- Lid of a lift-out dust bin in a floor robot. It also locks the bin into the robot until finger and thumb squeeze it, with about 5 N.
- Datum: floor under the robot's centre; y rearward, z up.
- Bin rim: z 58.2, x ±50, y −22 to 86, wall 1.3, front corners radius 8, rear corners radius 38. Its outer flange reaches x ±51.2, underside z 50.5.
- Robot shell: floors of the finger pockets have their top at z 47.8 and their underside at z 46, and end at x ±54.3, between y −7 and 26.5.
- A ring on the robot's outer lid presses at z 59.6.
- Dusty air rises at y 0 and leaves through a filter at y 42 to 78, whose grip reaches z 57.4.
- Bin, cover and dust weigh 85 g. A carton drop of 50 g makes that 42 N upward.
- Opened weekly and washed; 200,000 a year.

Two jobs need two pairs of clips. The latches at y 0 reach down outside the rim and catch 0.5 mm under the bin's flange. The catches at y 18 hook about 0.9 mm under the shell.

Each catch is 7 mm wide, 1.3 mm thick and 12.5 mm long. Moving its tip 0.95 mm takes about 2.5 N at the hook and strains the root by 1.5 × 1.3 × 0.95 / 12.5² = 1.2%, which polypropylene takes again and again. But fingers can press only above the pocket's floor. At z 50, 8.2 mm below the root, the same travel takes 2 × 12.5³ / (8.2² × (3 × 12.5 − 8.2)) = 2 times the force, about 5 N, and strains the root by 1.5%. A catch 14 mm wide would take about 10 N there, twice the 5 N asked for. In the drop each catch would have to hold 21 N, about 1.1 mm off its centreline. That swings the tip inward by 1 mm or more, past the hook's 0.9 mm, so the catches alone don't keep the bin in. The carton's designer is therefore asked for an insert that rests on the outer lid without a gap, so that the lid's ring holds the bin down. It must bear the bin's 42 N besides the lid's own load, and the drop needs a test with it in place.

The plate is 1.4 mm thick and fills the height up to the ring. A rim 3 mm deep fits inside the bin and centres it. Between inlet and filter a baffle hangs 9 mm down and turns the air toward the floor of the bin, so that coarse dust drops out first.

The part is injection moulded. Blades of the upper mould half form the hooks from above, through windows at the latches, so there are no slides.

CAD program (build123d, mm):

```python
"""Bin cover."""

from build123d import *

DRAFT, SHUT_OFF = 1, 3  # degrees: on walls, and on faces where the mould halves meet
BIN_X = 50
BIN_Y0 = -22
BIN_STEP = 19
BIN_Y1 = 86
BIN_WALL = 1.4
BIN_FLANGE = 50.5
BIN_TOP = 58.2
LATCH_X, LATCH_Y, LATCH_Z, LATCH_W = BIN_X + 1.4, 0, BIN_FLANGE - 0.25, 11
PINCH_X, PINCH_Y, PINCH_W, PINCH_T, PINCH_BARB = BIN_X + 2.5, 18, 7, 1.3, 1.4  # the two catches that keep the bin in, narrow enough to yield to 5 N above the pocket's floor
COLLAR_Z = 46
PINCH_Z = COLLAR_Z - 0.3
CUT = Mode.SUBTRACT


def outline(*corners):
    """A closed sketch through (x, y) or (x, y, corner radius)."""
    with BuildSketch() as sketch:
        Polygon(*[c[:2] for c in corners], align=None)
        for x, y, radius in (c for c in corners if len(c) == 3):
            fillet(sketch.vertices().sort_by_distance((x, y, 0))[0], radius)
    return sketch.sketch


def panel(x0, x1, y0, y1, radius=0):
    return outline(*[(x, y, radius) if radius else (x, y) for x, y in ((x0, y0), (x1, y0), (x1, y1), (x0, y1))])


def pad(width, length, radius=0):
    return panel(-width / 2, width / 2, -length / 2, length / 2, radius)


def drafted(sketch, z0, z1, draft=DRAFT):
    """The sketch, drawn at z0 and narrowing toward z1."""
    solids = extrude(sketch, abs(z1 - z0), dir=(0, 0, 1 if z1 > z0 else -1), mode=Mode.PRIVATE).solids()
    if draft:
        solids = [s.draft(s.faces().sort_by(Axis.Z)[1:-1], Plane.XY, draft if z1 > z0 else -draft) for s in solids]
    return Part(solids).moved(Pos(Z=z0))


def prism(sketch, z0, z1, draft=DRAFT, mode=Mode.ADD):
    add(drafted(sketch, z0, z1, draft), mode=mode)


def across(sketch, plane, width, mode=Mode.ADD):
    """A profile on an upright plane, extruded evenly to both sides."""
    add(extrude(sketch.moved(plane.location), width / 2, both=True, mode=Mode.PRIVATE), mode=mode)


def bin_outline(by=0, deep=False):
    x, back, r = BIN_X + by, (BIN_STEP if deep else BIN_Y1) + by, (6 if deep else 38) + by
    return outline((-x, BIN_Y0 - by, 8 + by), (x, BIN_Y0 - by, 8 + by), (x, back, r), (-x, back, r))


def latch_window():
    """The room over a barb of the bin cover."""
    x, top = LATCH_X, BIN_TOP + BIN_WALL
    with BuildPart() as room:
        across(outline((x - 1.2, LATCH_Z), (x, LATCH_Z), (x + 0.1, top), (x - 2.2, top)), Plane.XZ, LATCH_W)
        prism(pad(120, LATCH_W), top, LATCH_Z, SHUT_OFF, Mode.INTERSECT)
    return room.part.moved(Pos(Y=LATCH_Y))


x, top, tip = LATCH_X, BIN_TOP + BIN_WALL, LATCH_Z - 1.9
with BuildPart() as latch:
    across(outline((x + 0.1, top), (x + 1.3, top), (x + 1.3, BIN_TOP), (x + 1.15, tip), (x + 0.2, tip), (x - 0.7, LATCH_Z - 0.4), (x - 0.7, LATCH_Z), (x, LATCH_Z)), Plane.XZ, LATCH_W)
    prism(pad(120, LATCH_W), top, tip, SHUT_OFF, Mode.INTERSECT)
with BuildPart() as catch:  # hooks under the floor of a finger pocket; finger and thumb that grip the bin press it free
    back, foot = PINCH_X + PINCH_T, PINCH_Z - 2.6
    across(outline((PINCH_X, BIN_TOP), (back, BIN_TOP), (back + 0.2, PINCH_Z), (back + PINCH_BARB, PINCH_Z), (back + PINCH_BARB - 0.02, PINCH_Z - 0.4), (PINCH_X + 0.9, foot), (PINCH_X + 0.25, foot)), Plane.XZ, PINCH_W)
    prism(pad(140, PINCH_W), BIN_TOP, foot, SHUT_OFF, Mode.INTERSECT)
with BuildPart() as cover:
    prism(bin_outline(0.4), BIN_TOP, top, 0)
    prism(panel(-back, back, LATCH_Y - LATCH_W / 2 - 3, PINCH_Y + PINCH_W / 2 + 1.5, 1), BIN_TOP, top, 0)
    prism(bin_outline(-1.35), BIN_TOP, BIN_TOP - 3, 2)
    prism(bin_outline(-2.5), BIN_TOP - 3, BIN_TOP, 1, CUT)
    # A baffle turns the air down before it reaches the filter
    prism(panel(7 - BIN_X, BIN_X - 7, BIN_STEP - 6.6, BIN_STEP - 5.4), BIN_TOP, BIN_TOP - 9, 0.6)
    with Locations((0, LATCH_Y)), PolarLocations(0, 2):
        add(latch.part)
        add(latch_window().moved(Pos(Y=-LATCH_Y)), mode=CUT)
    with Locations((0, PINCH_Y)), PolarLocations(0, 2):
        add(catch.part)

result = cover.part
```
